In a condenser built from stacked copper hairpins, this part leads the refrigerant from one level to the next. It is brazed into two sockets that face the same way, one 22.5 mm above the other, each with a bore of 6.45 mm and a depth of 7.5 mm, and a housing panel stands 26.5 mm in front of their mouths. It carries R134a at up to 20 bar, and 17,500 are needed a year at seven per condenser.

Both sockets face the same way, so a plain U pushes into them in one movement. It is bent from copper tube of 6.35 mm, which leaves 0.1 mm of play in the sockets for the braze, and copper brazes readily to copper.

The spacing of 22.5 mm sets the bend radius at 11.25 mm, or 1.8 times the diameter. The legs are straight for 15.75 mm: 7 mm goes into the socket, and the other 8.75 mm keeps the curve out of the joint and leaves the mouth open to torch and filler. The crown then reaches 23.2 mm beyond the mouths, so about 3 mm is left to the panel.

With a wall of 0.7 mm, 20 bar gives a hoop stress of 2 MPa x 6.35 / (2 x 0.7) = 9 MPa in the legs, which soft copper bears easily, even after brazing.

The model, in OpenSCAD:

```openscad
// Return bend, drawn lying flat, with the two levels along y.
// x counts from the condenser's middle, so the sockets' mouths lie at x = 82.

$fn = 96;

TIER_PITCH = 22.5;
HAIRPIN = [6.35, 0.7];  // tube: diameter, wall
SOCKET_X = 75;  // ends of the legs, 7 inside the sockets
PIPE_X = 102;  // the tube's centreline at the crown
eps = 0.01;

// Rod along a U: two legs from the mouth, joined by a half-turn at the crown.
module u_rod(mouth, crown, pitch, d) {
    radius = pitch / 2;
    translate([crown - radius, 0, 0]) {
        rotate([0, 0, -90])
            rotate_extrude(angle = 180)
                translate([radius, 0])
                    circle(d = d);
        for (y = [-radius, radius])
            translate([0, y, 0])
                rotate([0, -90, 0])
                    cylinder(d = d, h = crown - radius - mouth);
    }
}

// Tube along a U, open at the mouth.
module bent_tube(mouth, crown, pitch, size) {
    difference() {
        u_rod(mouth, crown, pitch, size[0]);
        u_rod(mouth - eps, crown, pitch, size[0] - 2 * size[1]);
    }
}

bent_tube(SOCKET_X, PIPE_X, TIER_PITCH, HAIRPIN);
```
